To the left of a dicing saw's lid, a fixed cover must close the wet chamber's front and top and carry the water meters and vacuum gauge. Sizes count from the chamber's rear wall, the cabinet's left side and the pan's rim.
- The lid starts 200 mm from the left. Its outline should run on: foot 398 mm forward and 3.5 mm up, front leaning back 5.5°, a 20 mm curve, top at 320 mm.
- The foot rests on a sponge seal, which ends 19.5 mm from the left.
- Upright sheets close the left end, 1.5 mm thick, and the upper part of the right end.
- At the rear, an angle under the top has M3 threads 12 mm forward, at 19, 52, 146 and 179 mm from the left.
- Two flow meters, 47 and 72 mm from the left and 245 mm up the slope: M12 necks, sight tubes 75 mm long below.
- Gauge: 50 mm case, three screws on 60 mm, 140 mm from the left, 184 mm up the slope.
- Constant spray inside. 100 a year.

Front and top are one sheet with one bend, so no seam lies where the spray runs down. It is 1.5 mm stainless 304, laser-cut, folded and painted. Stainless matters here, because water would creep under the paint at every cut-out.

The sheet is 196.5 mm wide and leaves 2 mm to the lid. Its slope, its 20 mm outside radius and its top follow the lid's outline, so the two read as one surface.

The foot stops 3.5 mm above the rim, on the seal. The seal ends short of the left side, so there a strip 17.5 mm wide goes on down by 3 mm and closes most of the gap.

Each meter has a 12.5 mm hole for its neck and a window of 20 x 81 mm, which shows the whole 75 mm tube. The meters are 25 mm apart, so 5 mm of sheet remains between the windows. The gauge has a 51 mm hole, with three holes for pressed-in M3 nuts. These must be the hardened kind made for stainless sheet: ordinary ones are too soft to bite into 304, and would turn with the screw. Four 3.4 mm holes at the rear take the screws into the angle.

The model, in build123d:

```python
"""Hood.

Its origin lies at the chamber's rear wall, the cabinet's left side and the hood's top, 320 above the pan's rim.
x runs forward, y to the right and z up. The machine's frame, in which the features are given, lies the same way,
but counts x from the cabinet's rear, y from its middle and z from the floor.
"""

import itertools
import math
from build123d import *

X, Y, Z = Vector(1, 0, 0), Vector(0, 1, 0), Vector(0, 0, 1)
CUT = Mode.SUBTRACT


def axes(origin, x, z):
    return Location(Plane(origin, x_dir=x, z_dir=z))


def facing(way, spots):
    return [axes(spot, Y if abs(way.X) > 0.5 else X, way) for spot in spots]


def grid(*values):
    return list(itertools.product(*(v if isinstance(v, (tuple, list)) else (v,) for v in values)))


def pair(half, middle=0):
    return middle - half, middle + half


def circle(pcd, count, z, start=0):
    return [Rot(0, 0, start + 360 * k / count) * Pos(pcd / 2, 0, z) for k in range(count)]


def within(homes, places):
    return [home * place for home in (homes if isinstance(homes, list) else [homes]) for place in places]


def tan(degrees):
    return math.tan(math.radians(degrees))


CLEAR = {3: 3.4, 4: 4.5, 5: 5.5, 6: 6.6, 8: 9, 10: 11, 12: 13.5}
COUNTERBORE = {3: 6.5, 4: 8, 5: 10, 6: 11, 8: 15}
CLINCH_NUTS = {3: (4.2, 6.3, 1.5), 4: (5.4, 7.9, 2)}  # the hole, and the body's diameter and height
HALF = 430
TOP = 1200
WALL = 660
PAN_FRONT = 1058
RIM = 880
SHEET = 1.5
EDGE_BREAK = 0.3  # on the cut edges of panels and tubes that hands meet
PAN_HALF = 414
PAN_IN = PAN_HALF - SHEET
HOOD_EDGE = -232
LEAN = 5.5
BROW = 20
SEAL_HALF, SEAL_THICK, SEAL_SQUEEZE = PAN_IN - 2, 5, 0.3
LID_FOOT = RIM + SEAL_THICK * (1 - SEAL_SQUEEZE)
BROW_X = PAN_FRONT - (TOP - LID_FOOT) * tan(LEAN)
SLOPE_AT = Pos(PAN_FRONT, 0, LID_FOOT) * Rot(0, -LEAN, 0) * axes((0, 0, 0), Y, X)  # the leaning front of hood and lid
HOOD_AT = Pos(WALL, -HALF, TOP)
HOOD_Y = (HOOD_EDGE - HALF) / 2
HOOD_SEATS = facing(Z, grid(WALL + 12, pair(80, HOOD_Y) + pair(47, HOOD_Y), TOP))
METERS_AT = [SLOPE_AT * Pos(y, 245, 0) for y in (-383, -358)]
GAUGE_AT, GAUGE_D = SLOPE_AT * Pos(-290, 184, 0), 50
GAUGE_SEATS = circle(60, 3, 2, 90)


def seen_from(home):
    """Features inside this are given in the machine's frame, for a piece whose origin lies at home."""
    return Locations(home.inverse())


def outline(corners):
    """A closed sketch through corners (u, v) or (u, v, radius); a negative radius is a chamfer of that size."""
    spots, turns, edges = [Vector(*corner[:2]) for corner in corners], [], []
    for k, (spot, corner) in enumerate(zip(spots, corners)):
        if len(corner) == 2:
            turns.append([spot])
            continue
        back, on = (spots[k - 1] - spot).normalized(), (spots[(k + 1) % len(spots)] - spot).normalized()
        radius, half = corner[2], math.radians(back.get_angle(on)) / 2
        run = radius / math.tan(half)
        crown = spot + (back + on).normalized() * (radius / math.sin(half) - radius)
        turns.append([spot + back * run, crown, spot + on * run] if radius > 0 else [spot - back * radius, spot - on * radius])
    for k, turn in enumerate(turns):
        if (turns[k - 1][-1] - turn[0]).length > 1e-6:
            edges.append(Edge.make_line(turns[k - 1][-1], turn[0]))
        if len(turn) > 1:
            edges.append(Edge.make_three_point_arc(*turn) if len(turn) == 3 else Edge.make_line(*turn))
    return Face(Wire(edges))


def oblong(us, vs, radius=0):
    corners = (us[0], vs[0]), (us[1], vs[0]), (us[1], vs[1]), (us[0], vs[1])
    return outline([(*corner, radius) if radius else corner for corner in corners])


def folded(path, thick):
    """The section of a folded sheet that lies left of path. A third number is an inside radius other than one thickness."""
    spots = [Vector(*corner[:2]) for corner in path]
    lefts = [Z.cross(b - a).normalized() for a, b in zip(spots, spots[1:])]
    near, far = [], []
    for spot, corner, before, after in zip(spots, path, lefts[:1] + lefts, lefts + lefts[-1:]):
        other = spot + (before + after) * (thick / (1 + before.dot(after)))
        inside, turn = corner[2] if len(corner) > 2 else thick, before.cross(after).Z
        near.append((spot.X, spot.Y, inside + thick * (turn > 0)) if before is not after else (spot.X, spot.Y))
        far.append((other.X, other.Y, inside + thick * (turn < 0)) if before is not after else (other.X, other.Y))
    return outline(near + far[::-1])


def prism(axis, span, sketch, mode=Mode.ADD):
    """A sketch extruded along an axis. Its u and v are y, z along X; x, z along Y; x, y along Z."""
    plane = Plane.YZ if axis is X else Plane.XZ if axis is Y else Plane.XY
    add(extrude(Pos(axis * min(span)) * (plane * sketch), abs(span[1] - span[0]), dir=axis, mode=Mode.PRIVATE), mode=mode)


def block(xs, ys, zs, mode=Mode.ADD):
    with Locations((sum(xs) / 2, sum(ys) / 2, sum(zs) / 2)):
        Box(*(abs(b - a) for a, b in (xs, ys, zs)), mode=mode)


def turned(profile, axis=Z, mode=Mode.ADD):
    """A profile of (radius, place along the axis), revolved."""
    body = revolve(Plane.XZ * outline(profile), Axis.Z, mode=Mode.PRIVATE)
    add(body if axis is Z else axes((0, 0, 0), Y, X) * body, mode=mode)


def barrel(d, span, bore=0, axis=Z, mode=Mode.ADD):
    turned([(bore / 2, span[0]), (d / 2, span[0]), (d / 2, span[1]), (bore / 2, span[1])], axis, mode)


def pegs(places, d, span, mode=Mode.ADD):
    with Locations(*places):
        barrel(d, span, mode=mode)


def drill(seats, d, depth):
    pegs(seats, d, (-depth, 0), CUT)


def clear(seats, thread, depth, sunk=0):
    """Clearance holes, counterbored if the heads lie sunk below the face."""
    drill(seats, CLEAR[thread], depth)
    if sunk:
        pegs(seats, COUNTERBORE[thread], (0, sunk), CUT)


def break_edges(size, windows=False, longer=4 * SHEET):
    """Chamfers a sheet's cut outline on both faces, and its windows if hands reach them. A size of 0 leaves it as the laser cuts it."""
    if size:
        beside = {}
        for face in faces():
            for edge in (face if windows else face.outer_wire()).edges().filter_by(GeomType.LINE).filter_by(lambda each: each.length > longer):
                beside.setdefault(edge, []).append(face.normal_at(edge @ 0.5))
        chamfer([edge for edge, ways in beside.items() if len(ways) == 2 and abs(ways[0].dot(ways[1])) < 0.1], size)


def brow(rear, thick):
    """Front and top of hood and lid."""
    return folded([(PAN_FRONT, LID_FOOT), (BROW_X, TOP, BROW - thick), (rear, TOP)], thick)


edge = EDGE_BREAK

with BuildPart() as hood, seen_from(HOOD_AT):
    prism(Y, (SHEET - HALF, HOOD_EDGE), brow(WALL + 1, SHEET))
    with Locations(SLOPE_AT):  # beside the seal's end it goes on down, to about 0.5 above the rim
        block((SHEET - HALF, -SEAL_HALF - 0.5), (-3, 0), (-SHEET, 0))
    with Locations(*METERS_AT):
        prism(Z, pair(SHEET), oblong(pair(10), (-95, -14), 2), CUT)
    drill(METERS_AT, 12.5, SHEET)
    drill([GAUGE_AT], GAUGE_D + 1, SHEET)
    drill(within(GAUGE_AT, GAUGE_SEATS), CLINCH_NUTS[3][0], 6)
    clear(HOOD_SEATS, 3, SHEET)
    break_edges(edge, windows=True)

result = hood.part
```
